Eighty of these are needed a year, to join the top of a portal's leg to the head beam above it. From the joint's middle, the beam's level plate has M16 threads 85 mm either way across the portal and 145 mm either way along the rails; the leg below is a 200 mm square tube, cut level, that leans 15.5° outward along the rails as it goes down, so that its cut end measures 200 × 208 mm. Screws can only come from below, and the joint carries 15 kN down and 5.2 kN m across the portal when the trolley brakes at full force.

All four screws lie beyond the tube's sloping faces, so I make a plain plate, 232 × 340 mm, laser-cut from S235 with 18 mm holes. It stands 16 mm proud of the tube at the sides, enough for a fillet weld.

The lean matters on one side, where the leg comes toward the screws as it goes down. A 40 mm screw drawn fully out has its head about 50 mm below the plate. The leg's face is then about 118 mm from the middle and the head's edge 131, so it still comes out.

The moment pulls two screws with 5.2 kN m / 0.17 m / 2 = 15.3 kN each, 41 mm from the tube. Over half the plate's width, 20 mm of steel sees 81 MPa. At 12 mm it would be 225 MPa, practically yield, so 20 it is.

The part in build123d (millimetres):

```python
"""Leg flange."""

from build123d import *

def four(x, y):
    """A point and its three mirror images."""
    return [(sx * x, sy * y) for sx in BOTH for sy in BOTH]


BOTH = (-1, 1)
Z = Vector(0, 0, 1)
CLEAR = {5: 5.5, 6: 6.6, 8: 9, 10: 11, 12: 13.5, 14: 15.5, 16: 18, 20: 22}
FLANGE_T = 20
LEG_FLANGE = (232, 340)
LEG_BOLTS = four(85, 145)
STANDING = (Align.CENTER, Align.CENTER, Align.MIN)


def at(origin, z=Z, x=None):
    """A place, by where the piece's Z and X point."""
    return Plane(origin, x_dir=x, z_dir=z).location


def disc(d, z0, z1, mode=Mode.ADD):
    with Locations((0, 0, z0)):
        Cylinder(d / 2, z1 - z0, align=STANDING, mode=mode)


def bore(d, z0, z1):
    disc(d, z0, z1, Mode.SUBTRACT)


def drill(spots, d, way=-Z, depth=None):
    """Holes from the spots along a way; right through, both ways, without a depth."""
    with Locations(*[at(spot, way) for spot in spots]):
        if depth:
            bore(d, 0, depth)
        else:
            Hole(d / 2)


def plate(w, h, t, holes=(), d=0):
    """A rectangular plate with one size of hole."""
    with BuildPart() as piece:
        with BuildSketch():
            Rectangle(w, h)
        extrude(amount=t / 2, both=True)
        if holes:
            drill(holes, d)
    return piece.part


result = plate(*LEG_FLANGE, FLANGE_T, LEG_BOLTS, CLEAR[16])
```
